- Closes the top of a cabin post and gives the roof's cross tube something to be screwed to.
- Post: square steel tube, 60 outside, 3 wall, outer corners of radius 6.
- Cross tube: 40 square, 3 wall. It lies over the post's centre and is held there by one M12 screw, put in from above through the tube's lower wall.
- A wall rail lies flat against one side of the post, right up to its top, so nothing may stand out there.
- Nobody can reach inside the post once it is closed.
- Load: about 6 kg of cross tube, and some 500 N if someone leans on the wall.
- 12 posts a machine, 720 caps a year.

With no way to hold a nut inside the post, the cap itself must carry the thread. That sets its thickness: 12 mm, one diameter of M12, is ample for 500 N.

It is a laser-cut square of S235, 60 x 60 with 6 mm corners, the post's own outline. So it welds to the tube's end and stays flush with the side where the wall rail lies, as long as that side gets no weld: a bead there would hold the rail off the post. The seam runs along the other three sides, which is plenty for 500 N. The single hole is in the centre and is tapped right through. An M12 x 16 screw spends 3 in the cross tube's wall and fills the rest of the thread.

S235 is the post's material too, which keeps the weld simple. The cap is painted with the frame, and at 720 a year it nests into the offcuts of larger plates.

CAD program (build123d, mm):

```python
"""Post cap."""

from build123d import *

POST = 60
POST_CAP_T = 12
X, Y, Z = Vector(1, 0, 0), Vector(0, 1, 0), Vector(0, 0, 1)
CUT = Mode.SUBTRACT


def about(half, middle=0):
    return middle - half, middle + half


def seats(spots, up):
    return [Plane(origin=spot, z_dir=up).location for spot in spots]


def across(axis, at):
    """The sketch plane across an axis: (y, z) across x, (x, z) across y, (x, y) across z."""
    return Plane.YZ.offset(at) if axis == X else Plane.XZ.offset(-at) if axis == Y else Plane.XY.offset(at)


def rods(d, length, spots, way, mode=Mode.ADD):
    with Locations(*seats(spots, way)):
        Cylinder(d / 2, length, align=(Align.CENTER, Align.CENTER, Align.MIN), mode=mode)


def disc(d, zs, mode=Mode.ADD):
    rods(d, zs[1] - zs[0], [(0, 0, zs[0])], Z, mode)


def prism(axis, span, corners, radius=0, mode=Mode.ADD):
    with BuildSketch(across(axis, span[0])) as outline:
        with BuildLine():
            Polyline(*corners, close=True)
        make_face()
        if radius:
            fillet(outline.vertices(), radius)
    extrude(outline.sketch, amount=span[1] - span[0], dir=axis, mode=mode)


def slab(axis, span, us, vs, radius, mode=Mode.ADD):
    """A rectangle with round corners."""
    prism(axis, span, [(us[0], vs[0]), (us[1], vs[0]), (us[1], vs[1]), (us[0], vs[1])], radius, mode)


with BuildPart() as cap:
    slab(Z, (0, POST_CAP_T), about(POST / 2), about(POST / 2), 6)
    disc(12, (0, POST_CAP_T), CUT)

result = cap.part
```
